- Joins a hub-motor drive wheel to the steering gear above it, and ends the steering travel at 90° each way. All positions are from the steering axis, with x across and y forward.
- Above: a gear with a 70 mm bore for cables, held by twelve M8 screws on a 112 mm circle, the first at 15°. Its fixed pinions stand beside it, 2 mm above this part.
- Below: the drive's two flanges, reaching x = ±96 and y = ±126, with clearance holes for M12 at (±76, ±110). The bolts enter from below.
- Also below: a sheet cable guard on two M6 screws at (0, ±84).
- Fixed stops: two upright 20 mm pins at (±195, 24).
- Loads: 3.5 kN wheel load; 1,733 N of traction at the ground, 330 mm below; 1,400 N against a stop.
- Wet floor spray. 300 a year.

Everything here is a flat hole pattern, so I cut it from 12 mm S235 by laser, tap it and zinc-plate it. The plate is 192 x 256 mm, just covering the drive's flanges. The M12 and M6 holes are tapped, because the gear and its pinions leave no room for nuts on top.

Traction tips the drive with 1,733 x 0.33 = 572 N m, or 2,600 N on each pair of M12 bolts, 220 mm apart. Half the wheel load adds 1,750 N to one pair. It acts 56 mm from the nearest gear screws: 4,350 x 56 / 4,176 = 58 MPa.

The stop is met by a horn, 28 mm wide, cut in one with the plate and pointing to the rear. After a quarter turn its flank lies 14 mm from the centre line, exactly where the pin's surface is. At its root, 67 mm from the contact, 1,400 N gives 60 MPa. The 70 mm centre hole continues the cable way.

The model, in build123d:

```python
"""Fork plate."""

import math
from build123d import *

SLEW_INNER_PCD = 112
SLEW_HOLES = 12
GEAR_BORE = 70
FORK_T = 12
DRIVE_BOLTS = [(s * 76, t * 110) for s in (-1, 1) for t in (-1, 1)]
STOP_X = 195
HORN_W = 28
SHIELD_HOLES = [(0, -84), (0, 84)]
CUT = Mode.SUBTRACT


def ring_of(pcd, count, start=0):
    return [(pcd / 2 * math.cos(math.radians(start + 360 * k / count)), pcd / 2 * math.sin(math.radians(start + 360 * k / count))) for k in range(count)]


def holes(d, points):
    with Locations(*points):
        Circle(d / 2, mode=CUT)


with BuildPart() as plate:
    with BuildSketch():
        RectangleRounded(192, 256, 20)
        with Locations((0, 34 - STOP_X)):
            RectangleRounded(HORN_W, 92, 5)  # horn that meets the steering stops
        holes(GEAR_BORE, [(0, 0)])
        holes(9, ring_of(SLEW_INNER_PCD, SLEW_HOLES, 15))
        holes(12, DRIVE_BOLTS)  # tapped
        holes(6, SHIELD_HOLES)  # tapped
    extrude(amount=FORK_T)

result = plate.part
```
